A hobby-size servo with 2.9 N m of stall torque turns a robot's joint shaft through a pair of spur gears, and this is the gear on the servo. Its output is a 25-tooth spline of 5.9 mm, 3.8 mm long above the servo's collar, with an M3 thread in its end; the driven gear stands 25 mm away, has 20 teeth of module 1.25 at 20° and a 5 mm face, and starts 0.4 mm above that collar. The pair runs greased in a closed, dry housing, swings half a turn and reverses constantly, and 36 are needed a year.

Centre distance and mate settle the teeth: 2 × 25 / 1.25 − 20 = 20, so the ratio is 1:1. At stall the tooth force is 2,900 / 12.5 = 232 N. Bending at the root is mild, 232 / (5 × 1.25 × 0.32) = 116 MPa, but the flanks see about 900 MPa. That calls for steel hardened to 50 HRC. Stainless 420 reaches it and stands damp air.

The blank is turned, the blind spline spark-eroded and the teeth hobbed, then hardened. The teeth are 0.08 mm thinner than nominal for backlash.

The spline's pocket is 3.4 mm deep, which takes all of the spline that stands above the gear's lower face. The remaining 1.6 mm web has a 3.4 mm hole and is clamped by the end screw. Six holes of 3.2 mm on a 6 mm radius take out weight between spline and teeth.

The model, in CadQuery:

```python
"""Servo gear. Z = 0 is its lower face, 0.4 mm above the servo's collar, and the spline's pocket opens there.
GEAR_Z and CRADLE_T are the heights of that face and of the seat under the servo's lugs, both from one datum in the joint."""

import math
import cadquery as cq

GEAR_MODULE = 1.25
TEETH = 20
GEAR_W = 5
GEAR_Z = 17
BACKLASH = 0.08
GEAR_HOLES, GEAR_HOLE_D, GEAR_HOLE_AT = 6, 3.2, 6  # lightening
CRADLE_T = 5
SERVO_UP = 10
SERVO_COLLAR_H = 1.6
SPLINE_D, SPLINE_ROOT, SPLINE_TEETH, SPLINE_H = 5.9, 5.3, 25, 3.8
SPLINE_TOP = SERVO_UP + SERVO_COLLAR_H + SPLINE_H
SPLINE_DEPTH = CRADLE_T + SPLINE_TOP - GEAR_Z


def polar(radius, degrees):
    return radius * math.cos(math.radians(degrees)), radius * math.sin(math.radians(degrees))


def gear_outline():
    """Involute teeth at 20 degrees, one of them on +X."""
    pitch = GEAR_MODULE * TEETH / 2
    base, tip, root = pitch * math.cos(math.radians(20)), pitch + GEAR_MODULE, pitch - 1.25 * GEAR_MODULE
    involute = lambda r: math.tan(a := math.acos(min(base / r, 1))) - a
    half = lambda r: math.degrees((math.pi * GEAR_MODULE / 2 - BACKLASH) / (2 * pitch) + involute(pitch) - involute(r))
    at = lambda k, r, side: polar(r, 360 * k / TEETH + side * half(r))
    outline = cq.Workplane("XY").moveTo(*at(0, root, -1))
    for k in range(TEETH):
        outline = (
            outline.lineTo(*at(k, base, -1))
            .threePointArc(at(k, pitch, -1), at(k, tip, -1))
            .threePointArc(polar(tip, 360 * k / TEETH), at(k, tip, 1))
            .threePointArc(at(k, pitch, 1), at(k, base, 1))
            .lineTo(*at(k, root, 1))
            .threePointArc(polar(root, 360 * (k + 0.5) / TEETH), at(k + 1, root, -1))
        )
    return outline.close()


def spline_corners(more=0.0):
    return [polar((SPLINE_ROOT if k % 2 else SPLINE_D) / 2 + more, 180 * k / SPLINE_TEETH) for k in range(2 * SPLINE_TEETH)]


# 25-tooth servo spline
spline = cq.Workplane("XY").polyline(spline_corners(0.02)).close().extrude(SPLINE_DEPTH)

result = (
    gear_outline()
    .extrude(GEAR_W)
    .cut(spline)
    .faces(">Z")
    .workplane(origin=(0, 0, 0))
    .hole(2 * 1.7)
    .faces(">Z")
    .workplane(origin=(0, 0, 0))
    .polarArray(GEAR_HOLE_AT, 0, 360, GEAR_HOLES)
    .hole(GEAR_HOLE_D)
)
```
